A steel suction flange, 170 mm in diameter, 6 thick and with a 93.6 bore, is bolted to the machined front of a cast slurry pump, whose bore is 86 and whose face is 176 across. Four M8 bolts on a 150 circle hold it, set in thread lock, and their threads too lead through to the pump's inside. On the same circle the casting has three open M6 threads, which lead through from the pump's inside and must be sealed too. The flange is welded to a pipe and may be slightly warped. Crews open this joint on site to reach the impeller. It works under water with traces of oil, at slight suction in use and up to 2.4 bar if the hose is blocked. 60 seals a year are fitted to new pumps.

An O-ring or a narrow ring inside the bolts would seal the bore but leave the three open threads leaking. So the gasket covers the whole flange: 170 outside, a 93.6 bore and four 9 mm holes for the bolts, with plain rubber over the open threads. It can't close the bolts' own threads, from which water could creep out under the heads. The thread lock seals those, and crews must renew it each time they open the joint.

NBR stands water and oil. The sheet is 2.5 thick. Four stainless M8 bolts pull about 44 kN together, which is 2.8 MPa over its 15,600 mm² and over ten times the 2.4 bar. But rubber so wide and thin can hardly spread, so they press it by only a few hundredths of a millimetre, too little to take up a warped flange. The flange must therefore be faced flat to 0.05 after welding. A much thicker sheet would give more, but would creep out under a flange only 6 thick.

The bore follows the flange rather than the casting's 86, so no rubber edge hangs into the flow for stones to tear. There is still a broad sealing band between the bore and the bolt holes.

It is cut from sheet by laser. At 60 a year a cutting die isn't worth making, and crews can cut a spare by hand with the flange as a template.

CAD program (CadQuery, mm):

```python
"""Spool gasket."""

import cadquery as cq

CLEAR = {3: 3.4, 4: 4.5, 5: 5.5, 6: 6.6, 8: 9, 10: 11, 12: 13.5, 16: 17}

STUB_WALL = 4
SUCTION_D = 101.6
SPOOL_FLANGE_D = 170
GASKET_SHEET = 2.5

result = (
    cq.Workplane("XY")
    .circle(SPOOL_FLANGE_D / 2)
    .circle(SUCTION_D / 2 - STUB_WALL)
    .polarArray(150 / 2, 45, 360, 4)
    .circle(CLEAR[8] / 2)
    .extrude(GASKET_SHEET)
)
```
